- Carries the outer end of a swinging leg's shaft on a tube-bank crawler; the other bearings are inside the bay.
- Datum: the bay wall, where the shaft leaves it, 20 mm above the deck.
- The shaft's end is 8 mm in diameter, from a collar 12.8 mm out to its tip at 24 mm. It runs in a bought flanged plastic bush, 10 mm outside, 10 long, with a 15 x 1 flange that faces the collar.
- The deck has M3 threads 22.5 mm out, 25.5 mm to each side of the shaft.
- Room: 14 to 32 mm from the wall, where a lidar pod stands behind one of the blocks; 31 mm to each side, but 24 mm from 16 mm above the deck upward, where a connector pod widens; and within 45 mm of the shaft's axis, where a wheel sweeps past.
- Load: 350 N across the shaft in any direction, with the leg drive at its peak. It swings 85°, slowly.
- Wet soot, up to 40 °C. Eighty a year.

The bush spreads the load to 350 / (10 x 9) = 3.9 MPa, which a solid ASA print can carry, so no machined block is needed. It is printed on its outer face. The bore then stands upright and prints round, and the layers lie across the shaft, in the plane of the load.

The bore is 10 mm and 13 mm deep. It stays blind, with 4 mm of wall over the shaft's end to keep soot out. The block is 17 mm long, which leaves 1 mm of the room free.

The foot is 60 mm wide, to reach past both screws. Their heads sink 5 mm into it and bear on 8 mm of plastic. The bush's middle is 4 mm nearer the wall than the screws, so a straight upward pull levers the block on its outer edge, 8.5 mm beyond them, and puts 350 x 12.5 / 8.5 / 2 = 257 N on each. Under a 5.5 mm head that is 17.5 MPa, which solid ASA carries too. Above the foot the block narrows to 42 mm, with 9 mm bevels on top. Its farthest corner is 36 mm from the shaft's axis, clear of the wheel.

CAD program (build123d, mm):

```python
"""Pivot block. Outer bearing of a leg's shaft; x runs along the shaft, away from the bay wall.
The origin is on the deck, under the shaft, at the block's inner face: 14 mm from the wall and 20 mm below the shaft's axis."""

from build123d import *

PIVOT_Z = 20
CLEAR = {2.5: 2.9, 3: 3.4, 4: 4.5, 5: 5.5}
LEAD = 0.4  # lead-in chamfers
JOURNAL = 8
BLOCK_T = 17
BLOCK_HALF = 21
BLOCK_H = 37
BLOCK_BEVEL = 9
BLOCK_FOOT, BLOCK_FOOT_H, BLOCK_SCREW_Y, BLOCK_SEAT = 30, 13, 25.5, 8


def turned(points):
    """A half section (r, z), ready to be revolved about z."""
    with BuildSketch(Plane.XZ) as section:
        with BuildLine():
            Polyline(*points, close=True)
        make_face()
    return section.sketch


def drawn(plane, points):
    with BuildSketch(plane) as outline:
        with BuildLine():
            Polyline(*points, close=True)
        make_face()
    return outline.sketch


def mirrored(points):
    """The right half of an outline, completed about its upright axis."""
    return [*points, *[(-x, y) for x, y in reversed(points) if x]]


def led_in(d, depth, through=False):
    """Cutter for a bore under z = 0, with a lead-in at its mouth, or at both."""
    r = d / 2
    end = [(r, LEAD - depth), (r + LEAD, -depth)] if through else [(r, -depth)]
    with BuildPart() as bore:
        revolve(turned([(0, 0), (r + LEAD, 0), (r, -LEAD), *end, (0, -depth)]), Axis.Z)
    return bore.part


section = [(BLOCK_FOOT, 0), (BLOCK_FOOT, BLOCK_FOOT_H), (BLOCK_HALF, BLOCK_FOOT_H), (BLOCK_HALF, BLOCK_H - BLOCK_BEVEL), (BLOCK_HALF - BLOCK_BEVEL, BLOCK_H)]
with BuildPart() as block:
    extrude(drawn(Plane.YZ, mirrored(section)), amount=BLOCK_T, dir=(1, 0, 0))
    with Locations(Location((0, 0, PIVOT_Z), (0, -90, 0))):
        add(led_in(JOURNAL + 2, BLOCK_T - 4), mode=Mode.SUBTRACT)
    with Locations(*[(BLOCK_T / 2, side * BLOCK_SCREW_Y, BLOCK_FOOT_H) for side in (-1, 1)]):
        CounterBoreHole(CLEAR[3] / 2, 3.1, BLOCK_FOOT_H - BLOCK_SEAT, BLOCK_FOOT_H)

result = block.part
```
